A servo motor hangs on an aluminium plate and has to shift 4 mm toward and 2 mm away from the driven shaft to set its belt, then be locked. Its four M6 screws, on a 90 mm circle at 45°, come through slots into a recess 76.6 wide, 82 high and 10 deep, where the part we need receives them; they reach 7 mm above the recess floor. From the motor's axis the recess reaches 42 mm up, toward the driven shaft, and 40 mm down; its corners have a radius of 6 mm. An M4 tension screw comes up from below on the centre line, 4 mm above that floor, and a pulley 54 in diameter passes through the middle when the motor is fitted. Belt pull peaks near 300 N. Order quantity is 400 a year.

One plate can act as the nut for all four motor screws and as the piece that the tension screw pulls. It is 76 mm square, which leaves 0.3 mm on each side of the recess, so it slides but cannot turn while the screws are tightened. In height it has 6 mm to move, the whole adjustment.

S235 steel, 8 mm thick, gives the M6 screws their full 7 mm of thread and stays below the face of the recess. The 56 mm hole passes the pulley with 1 mm all round. It leaves 10 mm of metal at the lower edge, all of it tapped M4 at mid-thickness for the tension screw, so the 300 N has up to 14 turns of thread to spread over.

The outline is laser cut, the threads are drilled and tapped in a jig, and the plate is zinc plated.

The model, in CadQuery:

```python
"""Locking plate, drawn lying flat.

The origin is on the motor's axis, in the face that lies on the recess floor. x points toward the driven shaft, which is up
in the machine, and z out of the recess: so UP below means out of the recess, and AFT means down, toward the tension screw's head.
"""

from math import cos, pi
import cadquery as cq

MOTOR_CIRCLE = 90
MOTOR_HOLE = MOTOR_CIRCLE / 2 * cos(pi / 4)
LOCK_PLATE_W, LOCK_PLATE_T, LOCK_PLATE_BORE, LOCK_PLATE_R = 76, 8, 56, 6

plate = (
    cq.Workplane("XY")
    .box(LOCK_PLATE_W, LOCK_PLATE_W, LOCK_PLATE_T, centered=(True, True, False))
    .edges("|Z")
    .fillet(LOCK_PLATE_R)
    .faces(">Z")
    .workplane(origin=(0, 0, 0))
    .hole(LOCK_PLATE_BORE)
)

# Threads are plain, at the major diameter.
# motor screws: M6, entered from UP
plate = (
    plate.faces(">Z")
    .workplane(origin=(0, 0, 0))
    .rarray(2 * MOTOR_HOLE, 2 * MOTOR_HOLE, 2, 2)
    .hole(6)
)

# tension screw: M4, entered from AFT, through to the bore
tension_screw = (
    cq.Workplane("YZ", origin=(-LOCK_PLATE_W / 2, 0, LOCK_PLATE_T / 2))
    .circle(4 / 2)
    .extrude((LOCK_PLATE_W - LOCK_PLATE_BORE) / 2 + 0.1)
)

result = plate.cut(tension_screw)
```
